A 6306 bearing, 72 mm outside and 62 mm inside its outer ring, locates a motor's rotor. This part must clamp that outer ring against a shoulder behind it. The ring stands 0.2 mm proud of the housing's boss, which has four M4 threads on an 86 mm circle, 90 degrees apart. The shaft can pull with 490 N towards this part. The inner ring, 44.6 mm across, turns at up to 3,000 rpm and must run free. Potted windings surround the place with a 106 mm bore. Loose power leads behind the part, 4.1 mm thick, must be kept away from the rotor. Yearly need: 6,000.

A flat ring does both jobs: it clamps the bearing and closes off the leads' room. Its 62 mm hole matches the inside of the outer ring, so the full face bears while the inner ring runs free. The outside is 100 mm, which leaves 3 mm to the windings, too narrow for a lead to slip through, and 4.75 mm of metal outside each screw hole.

Because the bearing stands proud, the plate rests on it alone, and the screws, 8 mm or so further out, try to dish it. Taking 2 kN from each M4, the ring's section carries 8,000 × 8 / 2π = 10,200 N mm. Across a screw hole it is 14.5 mm wide, so at 5 mm thick the stress is 6 × 10,200 / (14.5 × 25) = 169 MPa; at 3 mm it would be 468 MPa, far above the yield of S235. The screws must therefore be drawn to 1.6 N m (0.2 × 4 mm × 2 kN) and no more: the 3 N m usual for an M4 would bring even the 5 mm plate to 169 × 3 / 1.6 = 317 MPa, past its yield of 235 MPa.

The ring is blanked in one stroke. The 4.5 mm holes are narrower than the plate is thick, so they are drilled in a jig rather than punched.

The part in OpenSCAD (millimetres):

```openscad
// Bearing retainer.

$fn = 96;

retainer_d = 100;
retainer_hole = 62;
retainer_t = 5;
lobe_r = 43;
retainer_angles = [0, 90, 180, 270];
screw_clear = 4.5;  // M4
eps = 0.01;

module hole(d) {
    translate([0, 0, -eps])
        cylinder(d = d, h = retainer_t + 2 * eps);
}

difference() {
    cylinder(d = retainer_d, h = retainer_t, $fn = 192);
    hole(retainer_hole, $fn = 192);
    for (a = retainer_angles)
        rotate([0, 0, a])
            translate([lobe_r, 0, 0])
                hole(screw_clear);
}
```
